The rod carries thrust from an air piston down to the flat gate of a shut-off valve.

Heights from the gate's pin hole.
- Gate: 6 mm thick, its top at +11 mm. It must be free to shift 0.4 mm across its thickness.
- Clevis pin: 8 mm, with 25.5 mm from its head to the near edge of its split-pin hole; a 1.6 mm washer goes on each side.
- With the gate shut, a fixed gland lies at -14.5 mm; the rod then moves down another 0.4 mm.
- Guide bush and seal: 25 mm.
- Piston: 16 mm bore, 55 mm long, seated on a shoulder at +157.7 mm, held by an M14 x 1.5 nut at 12.5 kN. Above the piston there is 17 mm of room.
- Thrust 4.0 kN down, 3.6 kN up.
- Spray and grit on the lower end.
- 800 a year.

The seal runs where grit and spray reach, so the rod is C45, turned, ground and hard chromed, 24.94 mm for the 25 mm bush.

The lower end is a sawn fork. Its slot is 7 mm, which gives the gate 0.5 mm to each side, and 24 mm deep, so it clears the gate's top by 1.5 mm. Flats at 22 mm fit between the washers: 22 + 3.2 = 25.2 mm, leaving 0.3 mm for the split pin. Each cheek is 7.5 mm, and the pin bears on them with 4,000/(2 × 7.5 × 8) = 33 N/mm². The fork ends 11.5 mm below the pin, so about 2.6 mm remain to the gland at the very end.

At the top a 15.96 mm stem carries the piston, then comes an M14 x 1.5 thread, 15 mm long. The relief before it is 11.7 mm across, the weakest section: 12,500/107 = 117 N/mm² from the nut, and at most 150 with the 3.6 kN lift added, well within C45.

The part in build123d (millimetres):

```python
"""Piston rod, fork down. z = 0 is the fork's lower end, 11.5 below the pin hole; constants ending in _Z count from the axis of the valve's pipe."""

from build123d import *

GATE_T = 6
PIN_Z = 136
PIN_HOLE = 8.2
STROKE = 65
YOKE_Z = 204
YOKE_H = 53
ADAPTER_Z = YOKE_Z + YOKE_H
ADAPTER_T = 12.7
BARREL_L = 110
CAP_T = 28
BARREL_Z = ADAPTER_Z + ADAPTER_T + CAP_T
CAP_SPIGOT_H = 9
SPEAR_L = 15
PISTON_BORE = 16
SPARE = 2
PISTON_T = BARREL_L - 2 * CAP_SPIGOT_H - STROKE - SPARE
PISTON_L = PISTON_T + 2 * SPEAR_L
PISTON_Z = BARREL_Z + CAP_SPIGOT_H + SPARE - SPEAR_L
ROD_SIZE, ROD_Z, FORK_L, FORK_GAP, FORK_FLATS = 25, 124.5, 24, GATE_T + 1, 22  # the gate floats on its pin toward the seat
ROD_D, STEM_D, STEM_SIZE, STEM_THREAD = ROD_SIZE - 0.06, PISTON_BORE - 0.04, (14, 1.5), 15
ROD_SHOULDER = PISTON_Z - ROD_Z
STEM_END = ROD_SHOULDER + PISTON_L
ROD_L = STEM_END + STEM_THREAD
ROD_RELIEF = (11.7, STEM_END - 3.15, STEM_END)
UP = (Align.CENTER, Align.CENTER, Align.MIN)
FRONT = Plane.YZ
SIDES = (1, -1)
STEM_OUTLINE = [(ROD_D / 2, ROD_SHOULDER - 3), (ROD_D / 2 - 1, ROD_SHOULDER), (STEM_D / 2, ROD_SHOULDER), (STEM_D / 2, ROD_RELIEF[1] - 2),
                (STEM_SIZE[0] / 2, ROD_RELIEF[1]), (STEM_SIZE[0] / 2, ROD_L - 1.2), (STEM_SIZE[0] / 2 - 1.2, ROD_L)]


def turned(outline, bore=0, grooves=()):
    """A solid of revolution about z, closed at the bore, less outside grooves (root diameter, from, to)."""
    with BuildPart() as solid:
        with BuildSketch(Plane.XZ):
            with BuildLine():
                Polyline((bore / 2, outline[0][1]), *outline, (bore / 2, outline[-1][1]), close=True)
            make_face()
            for root, low, high in grooves:
                with Locations((root / 2, low)):
                    Rectangle(20, high - low, align=Align.MIN, mode=Mode.SUBTRACT)
        revolve(axis=Axis.Z)
    return solid.part


def on(plane, x, y, z):
    return Pos(x, y, z) * plane.location


with BuildPart() as rod:
    add(turned([(ROD_D / 2 - 1, 0), (ROD_D / 2, 1), *STEM_OUTLINE], 0, [ROD_RELIEF]))
    with Locations((0, 0), *[(s * (FORK_FLATS + FORK_GAP) / 2, 0) for s in SIDES]):
        Box(FORK_GAP, 2 * ROD_D, FORK_L, align=UP, mode=Mode.SUBTRACT)  # the fork's slot and flats
    with Locations(on(FRONT, 0, 0, PIN_Z - ROD_Z)):
        Hole(PIN_HOLE / 2)

result = rod.part
```
